Between the two side hatches of a sprayer's hood lies a fixed strip of roof, which keeps rain and spray off the pump bay and holds a satellite antenna of 0.4 kg. Taking the hood's centre line and rear face as datum (mm), it is welded to two cross tubes whose flat tops span 1.5 to 31.5 and 775 to 805 forward, and the next roof sheet begins at 790; the hatches start at about ±335, and their hinges, two a side, are welded on top near the strip's edges at 41 and 751 forward, where a gas spring pulls with up to 400 N. The antenna's M16 stem stands on the centre line at 400; nobody steps here, and the firm builds 150 a year.

The tubes and hatches leave a rectangle, so I keep the piece flat: 660 mm wide and 788.5 mm long. It ends at the middle of the front tube's top, so that this sheet and the next both have 15 mm to weld on.

Thickness is the real choice, because the antenna sits mid-span and its height should stay steady. Over 743.5 mm between the tubes, welded at both ends, 1.5 mm sheet sags about 1.8 mm under itself and the antenna. A 1 mm sheet would sag over 4 mm. The thicker sheet is also easier to weld to the hinges, which sit close to the tubes, so their pull has a short way to go.

It is laser-cut from DC01 and powder coated after welding. A single 16.5 mm hole takes the antenna's stem.

CAD program (CadQuery, mm):

```python
"""Rear roof."""

import cadquery as cq

SKIN = 1.5
SECTION = [(623.5, 1), (673.5, 180), (662, 680), (575, 785), (330, 845)]  # sill, crease, shoulder, eaves, roof
HATCH_L = 790
ANTENNA_Y = (400, 1800)

ROOF = SECTION[-1]

roof = (
    cq.Workplane("XY", origin=(-ROOF[0], SKIN, 0))
    .box(2 * ROOF[0], HATCH_L - SKIN, SKIN, centered=False)
    .faces(">Z")
    .workplane(origin=(0, ANTENNA_Y[0], 0))
    .hole(16.5)
)

result = roof
```
